Design the shell that holds four fans in front of a cooling door 1,954 mm high. Datum is the shell's centre and the door's face.

- Fans: 384 mm bore, 111 mm deep with guards, at heights −712, −254, 204 and 712. Each has four M5 fixings on a 215 mm radius, at 45 degrees.
- The coil behind is 520 mm wide.
- Foam on the door needs a 4 mm gap.
- Two hinges at the right, at heights ±850. Two latches at the left, at −616 and 105, each 45 × 95 mm with a 32 × 68 mm body.
- Display body 70 × 53 mm, at height 458.
- Three shelves part the fans, at heights −483, −25 and 458. Each is held through the face by two M5 screws 17 mm higher, 184 mm either side of the centre; 123 mm at the top shelf, which is notched for the display.
- Control gear sits inside the right side, on a line 30 mm in front of the door: board at height 545 on four M3 standoffs, 100 × 34 mm apart; power supply at 675 and terminal block at 785, each on two M3 screws 50 mm apart; cover on M4 standoffs at 615 and 735; 20 mm grommet hole at 895; M5 earth stud at 935.

The door turns 100 degrees about an axis 335 mm to the right and 27 mm behind its face. An identical cooler stands 800 mm to the right; its handle, 16 mm wide and 13 mm proud, is 338 mm left of its own shell's centre. Nothing may touch. 500 a year.

The swing past the neighbour shapes this piece. With fans 111 mm deep, the face must stand about 125 mm off the door. At 100 degrees a square right corner would then run 9 mm into the next door, and a square left corner on the next shell would be hit by about 6 mm. So both long edges are bevelled: the sides end 60 mm in front of the door, and the face is 46 mm narrower at each side. The tightest spot is then the neighbour's handle: at 100 degrees the right bevel clears it by 1.4 mm, and would touch it if that door stood 2 mm further forward. The two doors must be lined up before the first full swing.

One sheet of 1.5 mm DC01 steel, laser cut and bent four times at 4 mm inside radius, makes sides, bevels and face; it is then powder coated. At 579 mm wide it covers the coil and leaves a 488 mm face for the 384 mm fan openings.

The left bevel is 79 mm wide, so the latches sit in it. Fan studs are pressed in flush, which keeps the face clean. Hinge holes in the right side take clinch nuts, since 1.5 mm is too thin for a thread.

CAD program (CadQuery, mm):

```python
"""Housing. x counts from the cooler's middle, 32 mm to the right of the shell's centre."""

from math import cos, radians, sin, tan
import cadquery as cq

HEIGHT = 1954
TOP = HEIGHT / 2
SHEET = 1.5
PANEL_R = 4  # inside radius on the large panels
M3_CLEAR = 3.4
M4_CLEAR = 4.5
M5_CLEAR = 5.5
M3_CLINCH = 4.2
M5_CLINCH = 6.4
M5_STUD = 5
GROMMET_HOLE = 20
CENTRE_X = -32  # the shell's centre, from the cooler's middle
MODULE_W, MODULE_D, SIDE_D, BEVEL, MODULE_GAP = 579, 125, 60, 55, 4
BEVEL_RUN = (MODULE_D - SIDE_D) / tan(radians(BEVEL))
WALL_X = CENTRE_X + MODULE_W / 2
FAN_Z = (-712, -254, 204, 712)
OPENING_D = 384
STUD_R = 215
PARTITION_Z = [(a + b) / 2 for a, b in zip(FAN_Z, FAN_Z[1:])]
PARTITION_SCREW_X = (184, 184, 123)
PARTITION_SCREW_Z = 17
FACE_SCREWS = [(CENTRE_X + s * x, z + PARTITION_SCREW_Z) for x, z in zip(PARTITION_SCREW_X, PARTITION_Z) for s in (-1, 1)]
DISPLAY_CUT = (70, 53)
DISPLAY_STUD = 40
DISPLAY_Z = PARTITION_Z[2]
LATCH_Z = (-616, 105)
LATCH_CUT = (32, 68)
LATCH_STUD = 41
HINGE_Z = (-850, 850)
LEAF_T = 6
LEAF_SCREW = 24
LEAF_SCREWS_Z = (-9, 9)
HINGE_Y = -LEAF_T
HINGE_SCREWS_Z = [z + dz for z in HINGE_Z for dz in LEAF_SCREWS_Z]
GEAR_Y, BOARD_Z, SUPPLY_Z, TERMINAL_Z, ROOM_TAP_Z, EARTH_Z = -30, 545, 675, 785, 895, 935
BOARD_HOLES = [(x, y) for x in (-50, 50) for y in (-17, 17)]
UNIT_SCREWS = [(-25, 0), (25, 0)]
GEAR_SCREWS_Z = [z + dz for z in (SUPPLY_Z, TERMINAL_Z) for dz, _ in UNIT_SCREWS]
COVER_Z = (615, 735)
COVER_STANDOFF = 7.1
Z = cq.Vector(0, 0, 1)
STUDS = [(STUD_R * cos(radians(a)), STUD_R * sin(radians(a))) for a in (45, 135, 225, 315)]
BEVEL_IN = cq.Vector(sin(radians(BEVEL)), cos(radians(BEVEL)), 0)
BEVEL_MID = cq.Vector(CENTRE_X - (MODULE_W - BEVEL_RUN) / 2, -(MODULE_D + SIDE_D) / 2, 0)
LATCH_PLANES = [cq.Plane(BEVEL_MID + Z * z, xDir=BEVEL_IN.cross(Z), normal=BEVEL_IN * -1) for z in LATCH_Z]


def module_outline(inset):
    """Corners of the fan housing in plan, inset from its outside."""
    side, face = MODULE_W / 2 - inset, MODULE_W / 2 - BEVEL_RUN - inset * tan(radians(BEVEL / 2))
    half = [(side, -MODULE_GAP), (side, inset * tan(radians(45 - BEVEL / 2)) - SIDE_D), (face, inset - MODULE_D)]
    return [(CENTRE_X - x, y) for x, y in half] + [(CENTRE_X + x, y) for x, y in reversed(half)]


def module_block(inset, radius):
    """Full-height block on the module outline, with its bends rounded."""
    return (
        cq.Workplane("XY")
        .polyline(module_outline(inset))
        .close()
        .extrude(TOP, both=True)
        .edges("|Z and (not >Y)")
        .fillet(radius)
    )


housing = module_block(0, PANEL_R + SHEET).cut(module_block(SHEET, PANEL_R))

face = cq.Workplane("XZ", origin=(0, -MODULE_D, 0))
housing = (
    housing.copyWorkplane(face)
    .pushPoints([(CENTRE_X, z) for z in FAN_Z])
    .circle(OPENING_D / 2)
    .cutBlind(-2 * SHEET)
    .pushPoints([(CENTRE_X + x, z + dz) for z in FAN_Z for x, dz in STUDS])
    .circle(M5_STUD / 2)  # flush studs
    .cutBlind(-2 * SHEET)
    .pushPoints(FACE_SCREWS)
    .circle(M5_CLEAR / 2)
    .cutBlind(-2 * SHEET)
    .pushPoints([(CENTRE_X + s * DISPLAY_STUD, DISPLAY_Z) for s in (-1, 1)])
    .circle(M3_CLEAR / 2)
    .cutBlind(-2 * SHEET)
    .pushPoints([(CENTRE_X, DISPLAY_Z)])
    .rect(DISPLAY_CUT[0] + 0.5, DISPLAY_CUT[1] + 0.5)
    .cutBlind(-2 * SHEET)
)

for plane in LATCH_PLANES:
    housing = (
        housing.copyWorkplane(cq.Workplane(plane))
        .rect(LATCH_CUT[0] + 0.5, LATCH_CUT[1] + 0.5)
        .pushPoints([(0, -LATCH_STUD), (0, LATCH_STUD)])
        .circle(M4_CLEAR / 2)
        .cutBlind(-2 * SHEET)
    )

wall = cq.Workplane("YZ", origin=(WALL_X, 0, 0))
housing = (
    housing.copyWorkplane(wall)
    .pushPoints([(HINGE_Y - LEAF_SCREW, z) for z in HINGE_SCREWS_Z])
    .circle(M5_CLINCH / 2)
    .cutBlind(-2 * SHEET)
    .pushPoints([(GEAR_Y + y, BOARD_Z + x) for x, y in BOARD_HOLES])
    .circle(M3_CLINCH / 2)
    .cutBlind(-2 * SHEET)
    .pushPoints([(GEAR_Y, z) for z in GEAR_SCREWS_Z])
    .circle(M3_CLEAR / 2)
    .cutBlind(-2 * SHEET)
    .pushPoints([(GEAR_Y, z) for z in COVER_Z])
    .circle(COVER_STANDOFF / 2)
    .cutBlind(-2 * SHEET)
    .pushPoints([(GEAR_Y, EARTH_Z)])
    .circle(M5_STUD / 2)
    .cutBlind(-2 * SHEET)
    .pushPoints([(GEAR_Y, ROOM_TAP_Z)])
    .circle(GROMMET_HOLE / 2)
    .cutBlind(-2 * SHEET)
)

result = housing
```
